The centre of a fan's front grille is a steel disc, 39 mm across and 1 mm thick, with three 3.2 mm wires welded on its front at 120 degree spacing. This part hides disc and welds and gives the vintage fan its gold-coloured centre; with the disc's rear face as datum, the wires' fronts stand up to 4.6 mm forward, and 4.0 mm at the disc's edge, they leave over the disc's edge, and the first guard ring leaves a circle of 57 mm free. It bears no load but fingers and dusting, must not come loose, and 30,000 are made a year.

The disc gives an edge all round to hold on to, so the badge is a shallow cup that closes over it and needs no screws or glue. Brass C260, 0.5 mm thick, has the colour in itself, draws well and is soft enough to crimp. 

The cup is 40 mm across, so its inside just takes the 39 mm disc. Its flat face stands 7.7 mm ahead of the disc's rear and clears the wires inside by more than 2 mm. A sloped, rounded edge leads from the face to the wall.

Three notches, 4 mm wide, let the 3.2 mm wires out. They begin 3.7 mm behind the face, so the front edge stays whole. The two lower ones are cut straight across the cup, in line with each other. Finally the wall's end is turned 2 mm inward behind the disc, and the notches on the wires keep the badge from turning.

Only the wires can stop the badge from sliding back, so the notches end 4.0 mm ahead of the disc's rear and sit on the wires when the wall's end is turned in. If they began 3 mm behind the face, they would end at 4.7 mm, 0.7 mm clear of the wires, and the badge would rattle.

The part in OpenSCAD (millimetres):

```openscad
// Badge. The origin is the middle of its front face, 7.7 mm ahead of the disc's rear; z points forward, y to the upper wire.

$fn = 96;

BADGE_T = 0.5;
BADGE_R = 20;
BADGE_DEPTH = 8.2;
NOTCH_W = 4;
NOTCH_FROM = 3.7;  // the notches sit on the wires
// Corners as [x, y, rounding]
BADGE = [[0, 0], [17, 0, 3], [BADGE_R, -2, 1.5], [BADGE_R, -BADGE_DEPTH, 0.6], [BADGE_R - 2, -BADGE_DEPTH]];

function point(c) = [c.x, c.y];
function unit(v) = v / norm(v);
function reversed(list) = [for (i = [len(list) - 1 : -1 : 0]) list[i]];

// The arc of radius r that rounds corner p between a and b.
function arc(a, p, b, r) =
    let (
        u = unit(a - p),
        v = unit(b - p),
        turn = 180 - acos(u * v),
        side = sign(cross(p - a, b - p)),
        centre = p + unit(u + v) * r / cos(turn / 2),
        start = p + u * r * tan(turn / 2) - centre,
        steps = ceil($fn * turn / 360)
    )
    [for (i = [0 : steps])
        let (w = side * turn * i / steps)
        centre + [start.x * cos(w) - start.y * sin(w), start.x * sin(w) + start.y * cos(w)]];

function outline(corners) = [
    for (i = [0 : len(corners) - 1])
        let (c = corners[i])
        each len(c) > 2
            ? arc(point(corners[i - 1]), point(c), point(corners[i + 1]), c[2])
            : [point(c)]
];

// The corners of a sheet's other face, which lies t to the right.
function other_face(corners, t) =
    let (
        last = len(corners) - 2,
        along = [for (i = [0 : last]) unit(point(corners[i + 1]) - point(corners[i]))],
        rights = [for (d = along) [d.y, -d.x]]
    )
    [for (i = [0 : last + 1])
        let (
            c = corners[i],
            m = rights[max(i - 1, 0)],
            n = rights[min(i, last)]
        )
        concat(
            point(c) + (m + n) * t / (1 + m * n),
            len(c) > 2 ? [c[2] + t * sign(cross(m, n))] : []
        )];

module wall(corners, t) {
    polygon(outline(concat(corners, reversed(other_face(corners, t)))));
}

module drawn(corners, t) {
    rotate_extrude($fn = 192)
        wall(corners, t);
}

module notches() {
    translate([0, 0, -NOTCH_FROM - BADGE_DEPTH])
        linear_extrude(BADGE_DEPTH) {
            translate([0, BADGE_R])
                square([NOTCH_W, BADGE_R], center = true);
            translate([0, -BADGE_R / 2])
                square([2 * BADGE_R, NOTCH_W], center = true);
        }
}

difference() {
    drawn(BADGE, BADGE_T);
    notches();
}
```
